- One upright side of the flange ring round a busway housing. A joint box closes on the ring.
- Datum: the housing's end, at the middle of its section.
- Ring: 365 mm wide and 270 mm high outside. The face towards the joint lies 66 mm back from the datum.
- Housing side: flat, 135 mm from the middle, 191 mm high. Behind it are two M12 threads, 94 mm back and 73 mm above and below the middle. Their spacing can be 2 mm off.
- Upper and lower flange plates complete the ring. Their faces start 102 mm above and below the middle and reach 141 mm to each side. Their feet lie on the housing, 270 mm wide, with outer faces at 98 mm.
- Load: 900 N downward on the ring, taken here by one side alone.
- Seams are sealed on assembly; the closed box is IP65.
- 4,800 a year.

This side of the ring needs a flat face for the box and a foot on the housing, so it is one 2.5 mm mild steel sheet, laser cut, folded once and powder coated. No press tool is needed at 4,800 a year.

The face runs the full 270 mm height and includes both outer corners, rounded to 30 mm. The flange plates then fit between two angles, with a 0.5 mm seam for sealant.

The foot and the fold are only 203 mm high. That covers the ends of the plates' feet, at 98 mm, and stops 0.5 mm short of their faces.

Two 14 mm holes take the M12 bolts. The 2 mm of play in each absorbs the error in thread spacing. With 900 N on the face, 27 mm from the bolts, the moment is 24 N m. Over 146 mm that adds 165 N, at right angles, to each bolt's 450 N.

The part in FreeCAD (millimetres):

```python
"""Flange angle."""

import math

import FreeCAD as App
import Part
from FreeCAD import Vector

CASE_W = 270
PLATE = 2.5
FLANGE_W, FLANGE_H, FLANGE_R, FLANGE_X = 365, 270, 30, 66
FOOT_END = 118
FOOT_W = 203
SEAM_Y = 141.5
FLANGE_BOLT_X, FLANGE_BOLT_Z = 94, 73
FLANGE_BOLT_HOLE = 14


def pair(u, v):
    return [(u, -v), (u, v)]


def bent(points, thick, wide):
    """A strip bent square along its middle line."""
    start, corner, end = points
    radius = 1.5 * thick
    u = (start - corner).normalize()
    v = (end - corner).normalize()
    centre = corner + (u + v) * radius

    def side(r):
        return [
            start - v * (r - radius),
            centre - v * r,
            centre - (u + v) * (r / math.sqrt(2)),
            centre - u * r,
            end - u * (r - radius),
        ]

    a = side(radius + thick / 2)
    b = side(radius - thick / 2)
    profile = Part.Wire([
        Part.makeLine(a[0], a[1]),
        Part.Arc(a[1], a[2], a[3]).toShape(),
        Part.makeLine(a[3], a[4]),
        Part.makeLine(a[4], b[4]),
        Part.makeLine(b[4], b[3]),
        Part.Arc(b[3], b[2], b[1]).toShape(),
        Part.makeLine(b[1], b[0]),
        Part.makeLine(b[0], a[0]),
    ])
    profile.translate(Vector(0, 0, -wide / 2))
    return Part.Face(profile).extrude(Vector(0, 0, wide))


foot, face = -(CASE_W + PLATE) / 2, FLANGE_X + PLATE / 2
angle = bent(
    [Vector(FOOT_END, foot, 0), Vector(face, foot, 0), Vector(face, -SEAM_Y, 0)],
    PLATE,
    FOOT_W,
)

blade = Part.makeBox(
    PLATE,
    FLANGE_W / 2 - SEAM_Y,
    FLANGE_H,
    Vector(FLANGE_X, -FLANGE_W / 2, -FLANGE_H / 2),
)
corners = [
    e for e in blade.Edges
    if abs(e.CenterOfMass.y + FLANGE_W / 2) < 0.01 and abs(e.Length - PLATE) < 0.01
]
blade = blade.makeFillet(FLANGE_R, corners)
angle = angle.fuse(blade).removeSplitter()

holes = [
    Part.makeCylinder(FLANGE_BOLT_HOLE / 2, CASE_W, Vector(x, 0, z), Vector(0, -1, 0))
    for x, z in pair(FLANGE_BOLT_X, FLANGE_BOLT_Z)
]
angle = angle.cut(holes)

result = angle
Part.show(result)
```
